Wanted: the flexible gear of a 100:1 reducer, for 1.7 billion bends at 67 N m, with starts at 157 N m and shocks of 284 N m.

Measure z from the arm's flange. A bearing ring seats on you at z = 3.3 and centres you in a 108.2 mm bore; its O-ring needs a flat face from 90 to 95 mm across. Twelve M4 bolts on a 102 mm circle, first at 15°, and four M3 screws, from 0°, pass through. The M3 heads stand on your rear face, in four pockets in the arm, 6 mm across and 3.5 mm deep. An O-ring, 90 × 1.8, seals against the flat arm.

A fixed ring, bore 64.6 mm, outside 85 mm, starts at z = 4.3. The rigid gear has 202 involute teeth, module 0.3, 20°, shift 6.22, tips 63.5 mm, roots 64.6 mm, from z = 21 to 32.5. A wave bearing, 61.341 mm when round, sits at z = 22.5 to 31.5 and goes oval by 0.31 mm in radius. Stay behind z = 35.

5,000 a year, greased.

The toothed end must go oval while the bolted end stays rigid. I make a hat: a thin tube, a thin diaphragm and a 3.3 mm rim. The steel is 42CrMo4, forged and toughened before any cut, since a quench would warp the thin wall. It is then turned, hobbed and peened.

The tube's wall is 0.4 mm, thin because its bending stress grows with thickness. The diaphragm is 0.3 mm with a 0.26 mm waist, and a 2 mm knee radius joins it to the tube. At its inner edge 157 N m gives 157,000 / (2π × 33.1² × 0.3) = 76 MPa of shear. The knee's endurance is still to be tested.

There are 200 teeth, two fewer than the rigid gear, 11 mm wide and centred on the bearing. The tube flexes as a cone, so the flanks taper by 0.3° each way from a crown at z = 23.5. A 3 mm ramp leads from tube to teeth. The rim is ground to 108.19 mm.

The model, in CadQuery:

```python
"""Flexspline. The hat, round as it is made. The wave bearing bends its toothed end by 0.31 mm in radius: out into mesh at two zones, in and clear between them."""

from math import acos, cos, degrees, pi, radians, sin, tan
import cadquery as cq

FLANGE_LENGTH = 22
RING_D = 85  # outside of the fixed ring; here it only sizes the blank of the gap cutter
LENGTH = 34
EDGE = 0.3
GEAR_PLAY = 0.01  # on the ground pilots of both gears; the mesh bears 0.02 off centre
M3_CLEAR, M4_CLEAR = 3.4, 4.5
FLANGE_CIRCLE, FLANGE_HOLES = 102, 12
SCREWS = 4  # in each set
FLANGE_HOLE_ANGLE = 180 / FLANGE_HOLES  # from a rim screw
MODULE, PRESSURE_ANGLE = 0.3, 20
FLEX_TEETH = 200
FLEX_SHIFT = 5.6
FLEX_EXTRA = 0.14  # on the thickness of the flexspline's teeth, at their crown and on the pitch circle; it blunts their tips
CROWN_Z, FLANK_TAPER = 23.5, 0.3  # each flank falls away from the crown at this angle: forward for the cone, backward as end relief
FLEX_ROOT_D, FLEX_FORM_D, FLEX_TIP_D, ROOT_FLARE = 62.68, 63, 63.7, 0.06
OVERRUN = 0.1
TOOTH_WIDTH = 11
MESH_GROOVE_INNER_D = 62.6
MESH_GROOVE_DEPTH = 1.5
OUTER_WIDTH = 18.7
SKIRT_BORE = 108.2
TUBE_BORE, TUBE_WALL = 61.34, 0.4
DIAPHRAGM, DIAPHRAGM_WAIST = 0.3, 0.26  # at its ends, and midway, where it takes the bending off the knee
RIM = FLANGE_LENGTH - OUTER_WIDTH
RIM_D, RIM_BORE = SKIRT_BORE - GEAR_PLAY, 88
KNEE_R, RIM_FILLET, TOOTH_RAMP = 2, 0.8, 3
TUBE_D = TUBE_BORE + 2 * TUBE_WALL
WAIST_START, WAIST_END = TUBE_D / 2 + KNEE_R, RIM_BORE / 2 - RIM_FILLET
FACE_RING_D = 90
FACE_GROOVE_D, FACE_GROOVE_DEPTH = 94.8, 1.35
TEETH_END = LENGTH - MESH_GROOVE_DEPTH
TEETH_START = TEETH_END - TOOTH_WIDTH


def polar(r, angle):
    return r * cos(radians(angle)), r * sin(radians(angle))


def gear_corners(teeth, shift, flank):
    """Corners of a ring of teeth (of gaps, in an internal gear), the first on +X. A flank is a list of (diameter, offset from the involute)."""
    def half_angle(d):
        pressure = radians(PRESSURE_ANGLE)
        local = acos(MODULE * teeth * cos(pressure) / d)
        return degrees((pi / 2 + 2 * shift * tan(pressure)) / teeth + tan(pressure) - pressure - tan(local) + local)

    side = []
    for d, offset in flank:
        x, y = polar(d / 2, half_angle(d))
        side.append((x, y + offset))
    tooth = [(x, -y) for x, y in side] + side[::-1]
    turns = [polar(1, 360 * k / teeth) for k in range(teeth)]
    return [(x * c - y * s, x * s + y * c) for c, s in turns for x, y in tooth]


def flex_outline(z):
    """The flexspline's teeth at that height."""
    extra = FLEX_EXTRA / 2 * FLEX_TIP_D / (MODULE * FLEX_TEETH) - abs(z - CROWN_Z) * tan(radians(FLANK_TAPER))
    corners = gear_corners(FLEX_TEETH, FLEX_SHIFT, [(FLEX_ROOT_D, extra + ROOT_FLARE), (FLEX_FORM_D, extra), (FLEX_TIP_D + OVERRUN, extra)])
    return cq.Wire.makePolygon([cq.Vector(x, y, z) for x, y in corners], close=True)


def flex_gaps():
    """Cutter for the gaps between the flexspline's teeth."""
    heights = (TEETH_START - TOOTH_RAMP, CROWN_Z, TEETH_END)
    teeth = cq.Solid.makeLoft([flex_outline(z) for z in heights], True)
    return (
        cq.Workplane("XY", origin=(0, 0, TEETH_START - TOOTH_RAMP))
        .circle(RING_D / 2)
        .extrude(TOOTH_RAMP + TOOTH_WIDTH)
        .cut(cq.Workplane(obj=teeth))
    )


hat = (
    cq.Workplane("XZ")
    .moveTo(RIM_BORE / 2, 0)
    .lineTo(RIM_D / 2 - EDGE, 0)
    .lineTo(RIM_D / 2, EDGE)
    .lineTo(RIM_D / 2, RIM - EDGE)
    .lineTo(RIM_D / 2 - EDGE, RIM)
    .lineTo(WAIST_END, RIM)
    .sagittaArc((WAIST_START, RIM), DIAPHRAGM - DIAPHRAGM_WAIST)  # its waist
    .radiusArc((TUBE_D / 2, RIM + KNEE_R), KNEE_R)
    # tube, toothed band and plain lip
    .lineTo(TUBE_D / 2, TEETH_START - TOOTH_RAMP)
    .lineTo(FLEX_TIP_D / 2, TEETH_START)
    .lineTo(FLEX_TIP_D / 2, TEETH_END - EDGE)
    .lineTo(FLEX_TIP_D / 2 - EDGE, TEETH_END)
    .lineTo(MESH_GROOVE_INNER_D / 2, TEETH_END)
    .lineTo(MESH_GROOVE_INNER_D / 2, LENGTH)
    .lineTo(TUBE_BORE / 2 + EDGE, LENGTH)
    .lineTo(TUBE_BORE / 2, LENGTH - EDGE)
    # bore and rear of the diaphragm
    .lineTo(TUBE_BORE / 2, RIM - DIAPHRAGM + KNEE_R + TUBE_WALL)
    .radiusArc((WAIST_START, RIM - DIAPHRAGM), -(KNEE_R + TUBE_WALL))
    .lineTo(WAIST_END, RIM - DIAPHRAGM)
    .radiusArc((RIM_BORE / 2, RIM - DIAPHRAGM - RIM_FILLET), RIM_FILLET)
    .close()
    .revolve(360, (0, 0, 0), (0, 1, 0))
)

# groove for an O-ring 90 x 1.8
hat = hat.cut(
    cq.Workplane("XY")
    .circle(FACE_GROOVE_D / 2)
    .circle(FACE_RING_D / 2)
    .extrude(FACE_GROOVE_DEPTH)
)

hat = (
    hat.copyWorkplane(cq.Workplane("XY", origin=(0, 0, RIM)))
    .polarArray(FLANGE_CIRCLE / 2, FLANGE_HOLE_ANGLE, 360, FLANGE_HOLES)
    .hole(M4_CLEAR)
    .polarArray(FLANGE_CIRCLE / 2, 0, 360, SCREWS)
    .hole(M3_CLEAR)
)

result = hat.cut(flex_gaps())
```
